Each roller shaft of a glass conveyor runs in three pillow blocks above a steel cross tube, 30 mm wide with a 3 mm wall. Design the seat between tube and block. The block's foot is 112 x 20 mm and 10 mm thick, and its two M8 x 30 screws stand 90 mm apart, square to the tube. Levelling packs of 1 to 10 mm go under the foot. At some places another tube runs on directly beneath the screws, so they can't come out below. The shaft is 32 mm above the foot's underside, and a drive chain pulls it across the tube with up to 4 kN. The yearly need is 975.

The screws stand 45 mm either side of the tube's middle, beyond its 15 mm half-width, so the seat has to bridge outward. A piece of flat bar does it: 120 x 30 x 20 mm in S235, sawn and welded across the tube.

The thickness follows from the screws. Below the 10 mm foot and 1 to 10 mm of packing, an M8 x 30 has 19 to 10 mm left. A 20 mm pad takes all of that, so the screw never reaches a tube underneath, and at least 10 mm of thread always holds.

With the thickest pack the chain pulls 62 mm above the tube. That is 248 N m, or 8.3 kN on each of two seams 30 mm apart.

The M8 holes are tapped after welding, from one datum for the whole deck, because welding would move threads made earlier. With the thinnest pack the thread must be full to 19 mm, and the tap's tapered lead needs up to 4 mm more. So where a tube lies beneath, drill and tap run on through its upper wall; otherwise the screw would bind before it clamps the block. The threads are masked when the deck is painted.

The model, in CadQuery:

```python
"""Bearing pad."""

import cadquery as cq

BLOCK_BOLTS = 90
BLOCK_PAD = (120, 30)
BLOCK_PAD_T = 20


result = (
    cq.Workplane("XY")
    .rect(*BLOCK_PAD)
    .pushPoints([(x, 0) for x in (-BLOCK_BOLTS / 2, BLOCK_BOLTS / 2)])
    .circle(8 / 2)
    .extrude(BLOCK_PAD_T)
)
```
